- Anchor for the spring that throws open a parachute lid.
- Datum: the lid's outside surface at the stud.
- Lid: skin 0.5 mm thick over a printed boss, with a 3.2 mm hole through both. The boss ends 6 mm below the datum.
- Spring: 0.4 mm wire, 4 mm outside diameter, hooked on by hand. It pulls aft, nearly along the surface, with about 4 N.
- The hook must stay on while the lid swings through 100°, and must not rub on the lid.
- Open to weather and airflow.
- One per aircraft, 150 a year.

The hook needs a groove that holds it at any angle of the lid, and a round neck gives that. The stud is turned in one piece from 6061 aluminium, which is light and does not rust.

The neck is 2.4 mm thick and 5 mm long, so the hook sits clear of the lid. The head is 3.6 mm across and stands 0.6 mm out all round, more than the 0.4 mm wire, so the hook cannot slip off as the lid turns.

With the hook at mid-neck, the pull bends the neck's root by 4 x 2.5 = 10 N·mm, about 7 MPa.

Below is a flange, 8 mm across and 1 mm thick, that spreads the tilting load over the thin skin. A 3 mm peg, 6 mm long, fills the boss's depth and leaves 0.1 mm all round for glue. Its chamfered end helps it in.

The model, in build123d:

```python
"""Lid stud."""

from build123d import *

STUD_FLANGE = 8
NECK_D = 2.4
NECK_LONG = 5
HEAD_D = 3.6
PEG_D = 3
STUD_PEG = 6


def spring_anchor(peg_long, foot_d, foot_high):
    """A peg, a foot, and a neck with a head for the spring's hook."""
    head = foot_high + NECK_LONG
    return [(0, -peg_long), (PEG_D / 2 - 0.3, -peg_long), (PEG_D / 2, 0.3 - peg_long), (PEG_D / 2, 0), (foot_d / 2, 0), (foot_d / 2, foot_high),
            (NECK_D / 2, foot_high), (NECK_D / 2, head), (HEAD_D / 2, head), (HEAD_D / 2, head + 1), (0, head + 1)]


LID_STUD = spring_anchor(STUD_PEG, STUD_FLANGE, 1)
section = LID_STUD

with BuildPart() as piece:
    with BuildSketch(Plane.XZ):
        with BuildLine():
            Polyline(*section, close=True)
        make_face()
    revolve()

result = piece.part
```
